One diagonal of a folding table's legs pushes against this cross member through two lugs welded beneath it.

- Datum: the underside of the table top, on the member's screw line, midway between the side rails.
- Side rails: upright inner faces at ±267 mm, with 3 mm flanges against the top that reach 27 mm inward and have a 5 mm root radius. The member is welded to them.
- Screws: M6 at ±101.6 mm, down through the top, with lock nuts. Allow 1 mm of scatter.
- Tool holes of 16 mm lie in lines 25.4 mm to either side and stay open.
- Lugs: centred at ±134.5 mm. Their hinge axis is 47.8 mm down and 7.4 mm toward the table's middle.
- Load at each lug: 750 N horizontally away from the table's middle and 450 N upward.
- The hinge must not tilt noticeably under load.
- 2,000 a year, dry indoor use.

The horizontal push acts well below the member, so it twists as well as bends. In a 28 mm deep section the lever is 33.8 mm, and the twist is 750 x 33.8 - 450 x 7.4 = 22 N·m at each lug.

A 30 x 30 x 3 angle would turn about 4 degrees between lug and side rail. A closed square tube, 28 x 28 x 2, turns less than 0.1 degree over its uncut length, and its wall sees about 8 MPa of shear. It also leaves 3.4 mm to the tool holes on each side.

It is S355 tube, sawn to 534 mm. Each end is coped 27 mm long and 9 mm deep, to pass the side rail's flange and root and still meet its upright. The copes open the section there, so the twist of the ends is to be tested. Two 9 mm holes go through both walls for long M6 screws.

CAD program (OpenSCAD, mm):

```openscad
// Hinge bracket, drawn upside down: z = 0 is the underside of the table top, and z points down.
// Leg tube along x: its closed section takes the twist of the legs' thrust to the side rails.

$fn = 96;

GRID = 50.8;
ANGLE = 30;
ANGLE_T = 3;
GAUGE = 16;  // the gauge runs from the heel to the screws
ROOT_R = 5;  // EN 10056 root of the side rails' rolled angle: the copes clear it
RAIL_HOLE = 9;  // the welded frame floats on its screws, under flange nuts
SIDE_Y = 5 * GRID;
BRACKET_SCREWS = [-2 * GRID, 2 * GRID];
CROSS_L = 2 * (SIDE_Y + GAUGE - ANGLE_T);  // the bracket reaches the side rails' uprights
COPE_L = ANGLE - ANGLE_T;
COPE_DEPTH = ANGLE_T + ROOT_R + 1;
TUBE = 28;
TUBE_R = 3;
WALL = 2;
EPS = 0.01;


// Both ends are cut back round the side rails' flanges and roots
module coped() {
    difference() {
        children();
        for (side = [-1, 1])
            translate([side * (CROSS_L - COPE_L + EPS) / 2, 0, (COPE_DEPTH - EPS) / 2])
                cube([COPE_L + EPS, 2 * ANGLE, COPE_DEPTH + EPS], center = true);
    }
}

module rounded_square(size, r) {
    offset(r = r)
        square(size - 2 * r, center = true);
}

module tube_section() {
    difference() {
        rounded_square(TUBE, TUBE_R);
        rounded_square(TUBE - 2 * WALL, TUBE_R - WALL);
    }
}

module bracket() {
    difference() {
        rotate([90, 0, 90])
            linear_extrude(height = CROSS_L, center = true)
                translate([0, TUBE / 2])
                    tube_section();
        for (x = BRACKET_SCREWS)
            translate([x, 0, -EPS])
                cylinder(d = RAIL_HOLE, h = TUBE + 2 * EPS);
    }
}

coped() bracket();
```
